Chemical drums of up to 250 kg are pushed into a cabinet over two rows of eight rollers, whose axes lie 429 mm above the floor at a pitch of 75 mm and whose tops must stand at 454 mm, 4 mm over the door sill. Each roller turns between two rails 360 mm apart, with 1 mm of play at either end, on a through axle of 20 mm and two pressed-in bushes that have a flange 4 mm thick and a spigot of 45.1 mm diameter and 20 mm length. The deck is rated at 3000 N, of which a roller may get a quarter at any place along it; acid spills reach the rollers, the rows are lifted out by hand for washing, and 320 rollers are needed a year.

The height over the axis asks for a diameter of 50 mm, which is a stock size of PVC pressure pipe. Pipe with a wall of 3 mm is enough: with 750 N in the middle between the bushes, it sees 750 N x 334 mm / 4 / 4910 mm³ = 12.8 MPa, against some 50 MPa at yield. The next thinner stock wall is 2.4 mm, but that pipe has a bore of 45.2 mm, in which the bushes would be loose. Rod bored only for axle and bushes would add about 0.5 kg to each roller, or 8 kg to the sixteen that people lift out. PVC also withstands the spills.

The length is 360 mm less two gaps of 1 mm and two flanges of 4 mm, which leaves 350 mm.

A lathe faces both ends and bores them from 44 to 45 mm, as the pipe's own bore is no seat for a press fit. The bushes then hold by 0.1 mm of interference, and 2.5 mm of wall remain round them. The seats are 22 mm deep for spigots of 20 mm, so the flanges meet the pipe's ends before the spigots touch bottom.

A closed pipe couldn't drain. The bushes have 0.3 mm of play on the axle, along which acid creeps in; up to 0.1 L would stay in the pipe, out of reach of the washing, and run out over whoever lifts the row. At each end, the pipe therefore has four holes of 8 mm through its wall, spaced evenly round it, 30 mm from that end. They clear the seats, empty the pipe as it is turned and let rinse water through, and a load bends the pipe there only a quarter as much as in the middle. At rest, up to 20 mL can still lie between two rows of holes, so each roller is given a slow turn before its row is lifted.

The model, in build123d:

```python
"""Drum roller."""

from functools import cache
from build123d import *

CUT = Mode.SUBTRACT
ROLLER_D = 50
ROLLER_WALL = 3
ROLLER_LENGTH = 358
ROLLER_END = 4
ROLLER_SEAT = 45
ROLLER_SEAT_DEPTH = 22
ROLLER_DRAIN, ROLLER_DRAIN_END = 8, 30  # drain holes, and how far they lie from the pipe's ends


def figure(sketch, corners, r=0):
    """Inside the sketch, a polygon with corner radius r. A corner's third value is a radius of its own."""
    with BuildLine(mode=Mode.PRIVATE) as outline:
        Polyline(*[corner[:2] for corner in corners], close=True)
    make_face(outline.edges())
    for u, v, *own in corners:
        if own or r:
            fillet(sketch.vertices().sort_by_distance((u, v, 0))[0], own[0] if own else r)


def boss(d, start, way, length, mode=Mode.ADD):
    with BuildSketch(Plane(start, z_dir=way)) as circle:
        Circle(d / 2)
    extrude(circle.sketch, length, dir=way, mode=mode)


def drill(d, start, way, depth):
    boss(d, start, way, depth, CUT)


def turned(profile, mode=Mode.ADD, place=Location()):
    """A closed profile of (radius, z), revolved about the z axis of the place."""
    with BuildSketch(Plane(place * Location(Plane.XZ))) as section:
        figure(section, profile)
    revolve(section.sketch, Axis(place), mode=mode)


def ring(outside, inside, zs, mode=Mode.ADD, place=Location()):
    turned([(inside / 2, zs[0]), (outside / 2, zs[0]), (outside / 2, zs[1]), (inside / 2, zs[1])], mode, place)


@cache
def make_roller():
    with BuildPart() as part:
        end = ROLLER_LENGTH / 2 - ROLLER_END
        ring(ROLLER_D, ROLLER_D - 2 * ROLLER_WALL, (-end, end))
        for s in (-1, 1):
            drill(ROLLER_SEAT, (0, 0, s * end), (0, 0, -s), ROLLER_SEAT_DEPTH)
            for way in ((1, 0, 0), (0, 1, 0), (-1, 0, 0), (0, -1, 0)):
                drill(ROLLER_DRAIN, (0, 0, s * (end - ROLLER_DRAIN_END)), way, ROLLER_D)
    return part.part


result = make_roller()
```
